The drone's plastic tank hangs on four M6 screws, put in from below. Your part goes between each screw's head and the tank; 800 a year.

The tank's lug is 28 mm thick with a 13 mm hole. A steel sleeve in it, 10 mm outside and just as long as the lug is thick, takes the screw's clamping force. Sleeve and screw may sit up to 1.5 mm off the hole's centre. The screw is M6 x 55 with a 10 mm head, and must enter 10 mm into the metal bracket above. The lug's underside lies in a pocket 40 mm wide, with its inner wall 20 mm from the screw.

A hard landing pulls the lug down with 130 N. The tank's plastic creeps under steady pressure. Wet with spray.

The screw fixes the height: 55 mm, less 28 mm of sleeve and 10 mm in the bracket, leaves 17 mm.

The top face has two jobs. Its middle bears on the steel sleeve, so the screw can be tightened fully without crushing the plastic. Its rim holds the lug up. At 28 mm across it overlaps the 13 mm hole by 6 mm even when the screw sits 1.5 mm off centre. The ring of contact is about 480 mm², so 130 N presses with 0.27 MPa, low enough for a plastic that creeps. It also leaves 6 mm to the pocket's walls.

The full diameter is needed only near the lug. After 9 mm it tapers to 16 mm, which still seats the 10 mm head. The bore is 6.6 mm.

It is turned from 6061-T6 bar, since every surface is round, and anodised against the spray.

The part in CadQuery (millimetres):

```python
"""Lug washer."""

import cadquery as cq

CLEAR = {3: 3.4, 4: 4.5, 5: 5.5, 6: 6.6}
LUG_WASHER = (28, 17)

LUG_WASHER_PROFILE = [(LUG_WASHER[0] / 2 - 6, -LUG_WASHER[1]), (LUG_WASHER[0] / 2, -9), (LUG_WASHER[0] / 2, 0)]

# The half section, as (radius, height), of a piece that is round about Z.
result = (
    cq.Workplane("XZ")
    .polyline([(CLEAR[6] / 2, -LUG_WASHER[1]), *LUG_WASHER_PROFILE, (CLEAR[6] / 2, 0)])
    .close()
    .revolve(360, (0, 0, 0), (0, 1, 0))
)
```
